A gear turns on needles round a 24.97 mm journal, and a crankcase face stands over it. Something has to take the rubbing between the two when the starter cranks the engine.
- The gear's boss is height 0: 42.5 mm across, with a 32 mm bore that has a 0.5 mm chamfer.
- The crankcase face is 40 mm across, at 1.3 mm.
- The gear should keep 0.1 to 0.5 mm of end play.
- Spur teeth give hardly any thrust. The journal goes on turning at up to 5,000 rev/min while the gear stands.
- Engine oil is fed into the gear's bore just below.
- Needed: 30,000 a year, at little cost.

This is a flat ring, stamped from C45 strip, hardened against rubbing and ground flat on both faces.

Thickness comes from the gap: 1 mm in 1.3 mm leaves 0.3 mm of end play.

The bore is 25.5 mm, about 0.5 mm larger than the journal. A punched hole is no bearing fit, so it must stay loose on a shaft that turns at speed. The bore is still much smaller than the gear's, so the washer covers most of the opening above the needles.

The outside is 39 mm, within both the boss and the crankcase face. With the gear's chamfered bore ending at 33 mm, a band 3 mm wide is left to bear on the boss, which is ample for the small thrust.

The model, in CadQuery:

```python
"""Thrust washer."""

import cadquery as cq

WASHER_D, WASHER_BORE, WASHER_T = 39, 25.5, 1
outer_d = WASHER_D
bore_d = WASHER_BORE
length = WASHER_T

result = (
    cq.Workplane("XY")
    .circle(outer_d / 2)
    .circle(bore_d / 2)
    .extrude(length)
)
```
